Three loose jaws grip the rivet's mandrel in a hand tool, and this case wedges them shut as it is pulled back. Distances are rearward from its front face.

1. Jaws: backs on a cone of 12° half angle, 8 mm across at the datum when shut, widening to 11.8 mm. Each moves outward by up to 1.45 mm.
2. A 10.8 mm pusher follows them from behind.
3. Spindle: M16x1 stud, 12.5 mm long, with its shoulder at 35 mm.
4. Outside: slides in a 20 mm bore that ends in a 118° drill cone, which stops the case at the end of each opening stroke.
5. A fixed 6.6 mm tail enters the front by 4 mm.
6. Load: 12 kN pull.
7. It must unscrew with a flat spanner for cleaning.
8. Need: 20,000 a year.

Without friction the jaws would spread this ring with 12,000/tan 12° = 56 kN, so it is 42CrMo4, hardened to 46 HRC and blackened.

The 12° cone opens from an 8 mm mouth to a 15 mm bore. Fully open, the jaws measure 11.8 + 2.9 = 14.7 mm across, so they still fit. The cone widens rearward, which lets cone, thread and outside be turned in one chucking.

The outside is 19.6 mm, 0.2 clear all round. The nose is an 11 mm flat and then a 118° cone, so it lands on the drill cone over a broad ring. The M16x1 thread is 15 mm deep for the 12.5 mm stud. The section there is 101 mm², or 119 MPa.

Two flats, 17 mm apart and 12 mm long, take the spanner. They stop where the wall over the cone is still 1.9 mm.

The part in CadQuery (millimetres):

```python
"""Jaw case. Its cone wedges the jaws onto the mandrel; its nose meets the sleeve when the handles are spread."""

from math import radians, tan
import cadquery as cq

DRILL_POINT = 118
CONE = 12
CASE_D, CASE_L, CASE_MOUTH, CASE_FACE_D = 19.6, 35, 8, 11
CASE_THREAD, CASE_TAP = (16, 1), 15  # M16x1
CASE_AF, CASE_FLAT_L = 17, 12


def slope(angle):
    return tan(radians(angle))


POINT = slope(90 - DRILL_POINT / 2)
CASE_BORE = CASE_THREAD[0] - CASE_THREAD[1]
CASE_CONE_L = (CASE_BORE - CASE_MOUTH) / 2 / slope(CONE)

r, face, thread = CASE_D / 2, CASE_FACE_D / 2, CASE_THREAD[0] / 2
case = (
    cq.Workplane("XZ")
    .polyline([(CASE_MOUTH / 2, 0), (face, 0), (r, -(r - face) * POINT), (r, 0.5 - CASE_L), (r - 0.5, -CASE_L), (thread, -CASE_L),
               (thread, CASE_TAP - CASE_L), (CASE_BORE / 2, CASE_TAP - CASE_L), (CASE_BORE / 2, -CASE_CONE_L)])
    .close()
    .revolve(360, (0, 0), (0, 1))
)
flats = (  # spanner flats
    cq.Workplane("XY")
    .pushPoints([(0, CASE_AF / 2 + 2), (0, -CASE_AF / 2 - 2)])
    .rect(CASE_D, 4)
    .extrude(-CASE_FLAT_L)
)

result = case.cut(flats)
```
